- Glossy outer face of a mower's wheel; it also keeps the tread on the hub motor. 240,000 a year.
- Datum: the wheel's axis and middle plane; z outward.
- Motor end: flat at z = 32.5, with six M3 threads on 33.5 mm radius. A round cap of 42 mm radius goes on top, under the same screws.
- Tread: its sleeve ends at z = 36, between 48.35 and 50.65 mm radius. It must be pressed inward without rattle, though lengths vary by some tenths.
- Rear wheels only: the tyre has a rubber lip under the dish's edge, with its face at z = 38.8 between 56 and 61.6 mm radius. Outside that the tyre rises to z = 40.5.
- A white trim ring, 54 to 60 mm radius and 1.6 mm thick, is glued on with its face at z = 42.5. Its back has a gate mark up to 0.6 mm high.
- Load: up to 84 N outward from the tread on a side slope. Sun, stones, hosing.

Screwed hard against both motor and sleeve, the dish would either leave the tread loose or bend. So it seats on the motor, with a 2.5 mm floor, and its shoulder stops 1.45 mm short of the sleeve. A 2 mm O-ring in that gap is squeezed by a quarter and takes up the lengths. A short spigot of 48.1 mm radius centres the sleeve. On a rear wheel the dish's edge, 61.3 mm in radius, lies in the tyre's recess and presses 0.2 mm into its lip.

From the cap's edge the dish rises to the trim ring. The ring's seat is 0.9 mm deep, so its rims hide the glued edge and the ring stands 0.7 mm proud. A shallow groove under the ring, 0.6 mm deep, takes its gate mark and spare glue.

I injection mould it in ASA, for gloss that lasts in the sun, parted at the rim. Six 3.4 mm holes let the cap's screws through, so the dish needs none of its own.

The part in CadQuery (millimetres):

```python
"""Wheel dish. The glossy dish, screwed to the motor's end; through an O-ring it presses the tread's sleeve inward."""

import math
import cadquery as cq

WALL = 2.5
BLEND = WALL / 2
GATE_ROOM = 0.6
ROW_Z = 18
HUB_R = 48
RING = (54, 60, 42.5)
CAP_R = (28, 42)
CAP_SCREW_R = 33.5
CAP_SCREW_TURN = -4
DISH_Z = (32.5, 35)
RING_GROOVE = 4  # radius of the shallow groove under the white ring
HUB_RING, HUB_RING_GAP = (97, 2), 1.45  # the O-ring that presses the tread's sleeve inward, and the gap in which it lies


def polar(r, degrees):
    return r * math.cos(math.radians(degrees)), r * math.sin(math.radians(degrees))


def rims(*radii):
    """Picks the round edges that have one of these radii."""
    return lambda edge: edge.geomType() == "CIRCLE" and any(abs(edge.radius() - r) < 0.01 for r in radii)


CAP_HOLES = [polar(CAP_SCREW_R, CAP_SCREW_TURN + a) for a in range(0, 360, 60)]

(inner, outer, top), (back, floor), shoulder = RING, DISH_Z, 2 * ROW_Z + HUB_RING_GAP
profile = [
    (24, floor), (CAP_R[1] + 1.5, floor), (inner - 2.4, top - 0.7), (inner - 0.1, top - 0.7), (inner - 0.1, top - 1.6), (outer + 0.1, top - 1.6), (outer + 0.1, top - 0.7), (outer + 1.3, top - 0.7),
    (outer + 1.3, top - 3.9), (inner - 1.5, top - 3.9), (HUB_R + 3.2, shoulder), (HUB_R + 0.2, shoulder), (HUB_R + 0.1, shoulder - 2.6), (HUB_R - 2, shoulder - 2.6),
    (CAP_R[1] + 1.8, back), (24, back),
]
# takes glue and the ring's gate mark
groove = (
    cq.Workplane("XZ")
    .moveTo((inner + outer) / 2, top - 1.6 - GATE_ROOM + RING_GROOVE)
    .circle(RING_GROOVE)
    .revolve(360, (0, 0, 0), (0, 1, 0))
)
dish = cq.Workplane("XZ").polyline(profile).close().revolve(360, (0, 0, 0), (0, 1, 0)).cut(groove)
dish = dish.edges().filter(rims(CAP_R[1] + 1.5, HUB_R - 2, inner - 1.5)).fillet(BLEND)
dish = dish.edges().filter(rims(HUB_R + 0.2)).fillet(HUB_RING[1] / 2)  # the O-ring's seat
dish = dish.cut(cq.Workplane("XY").pushPoints(CAP_HOLES).circle(1.7).extrude(50))

result = dish
```
